The last gear of a floor robot's side brush drive carries the brush on its own shaft, which points down through the chassis.

Heights are from the inner face of the gearbox's lower plate:

- Plate from −2 to 0, with an 8.2 mm hole; roof from 10 to 12, with a 5.2 mm hole. Both are glass-filled nylon and serve as the bearings.
- Driven by a pinion from 0.5 to 4.8: module 0.5, 10 teeth, 20 degrees, shift 0.35, centre distance 16.75 mm. The wheel moulded to that pinion turns from 4.8 to 8, and reaches to 4.5 mm from this gear's axis.
- The motor's pinion ends at 4.4, above this gear; don't touch it.
- The gearbox leaves a radius of 15.3 mm.
- The brush's hub seats at −12. It has a 5.28 mm square socket, 4.2 deep, and is held by a 2.2 × 6.5 thread-forming screw from below.
- 140 rpm, 0.015 N m; 0.08 N m jammed. Hair and damp below.
- Yearly need: 60,000.

Gear, shaft and brush seat become one acetal moulding, which runs directly on the nylon, without separate bearings.

The centre distance fixes 57 teeth: 0.5 × 67/2 = 16.75 mm. At 29.2 mm across the tips, the gear fits the case. Its teeth stand from 0.5 to 3.5, so they pass 0.9 mm under the motor's pinion. Three millimetres of width is enough: jammed, 80 N mm / 14.25 mm = 5.6 N, or about 9 MPa at the roots.

An 8 mm journal runs in the plate, near the brush's side loads, and a 5 mm journal in the roof steadies the shaft. A collar above the plate carries the weight.

Below, a 5.2 mm square drives the brush, with a 1.75 mm pilot up its middle for the screw. A second core hole from above thins the shaft, so it doesn't sink or warp. The gate is on the upper journal's free end, away from teeth and running faces.

The model, in CadQuery:

```python
"""Side output gear. z = 0 is the floor that the robot stands on; the inner face of the gearbox's lower plate is at z = 22."""

import math
import cadquery as cq

DRAFT = 0.6
S_PILOT = 1.75
SHIFT, BACKLASH = 0.35, 0.12
SIDE_OUTPUT = (0.5, 57, -SHIFT)
SIDE_SQUARE = 5.2
SIDE_Z = (20, 22, 32, 34)  # plate and roof, below and above
SIDE_JOURNAL = 5  # the output gear's, in the roof
SIDE_TEETH_Z = (22.5, 25.5)


def polar(r, angle):
    return r * math.cos(math.radians(angle)), r * math.sin(math.radians(angle))


def teeth(module, count, shift, z0, z1):
    """A spur gear, with a tooth on +x."""
    involute = lambda a: math.tan(a) - a
    pressure, pitch = math.radians(20), module * count / 2
    base, tip, root = pitch * math.cos(pressure), pitch + module * (1 + shift), pitch - module * (1.25 - shift)
    thick = module * (math.pi / 2 + 2 * shift * math.tan(pressure)) - BACKLASH / 2
    half = lambda r: math.degrees(thick / (2 * pitch) + involute(pressure) - involute(math.acos(min(base / r, 1))))
    middle = 0.55 * root + 0.45 * tip
    outline = cq.Workplane("XY", origin=(0, 0, z0)).moveTo(*polar(root, -half(root)))
    for k in range(count):
        a = 360 * k / count
        if k:
            outline = outline.lineTo(*polar(root, a - half(root)))
        outline = (
            outline.threePointArc(polar(middle, a - half(middle)), polar(tip, a - half(tip)))
            .lineTo(*polar(tip, a + half(tip)))
            .threePointArc(polar(middle, a + half(middle)), polar(root, a + half(root)))
        )
    return outline.close().extrude(z1 - z0)


def turned(*profile):
    """The profile (radius, z) revolved about the z axis."""
    return cq.Workplane("XZ").polyline(profile).close().revolve(360, (0, 0, 0), (0, 1, 0))


def square(size, corner=0.8):
    return cq.Sketch().rect(size, size).vertices().fillet(corner)


(base, roof), r = SIDE_Z[1:3], SIDE_JOURNAL / 2
body = turned(
    (0, 10), (3.85, 10), (3.95, SIDE_Z[0] - 0.4), (4, SIDE_Z[0] - 0.4), (4, base + 0.1), (5.4, base + 0.1),
    (5.4, base + 1), (3.2, base + 3), (3.1, roof - 0.2), (r, roof - 0.2), (r, SIDE_Z[3]), (0, SIDE_Z[3]),
)
drive = cq.Workplane("XY", origin=(0, 0, 10)).placeSketch(square(SIDE_SQUARE)).extrude(5.8 - 10, taper=DRAFT)

result = (
    teeth(*SIDE_OUTPUT, *SIDE_TEETH_Z)
    .union(body)
    .union(drive)
    .cut(turned((0, 5), (S_PILOT / 2, 5), (S_PILOT / 2, 12), (0, 12)))
    .cut(turned((0, 14), (0.9, 14), (1.1, SIDE_Z[3]), (0, SIDE_Z[3])))
)
```
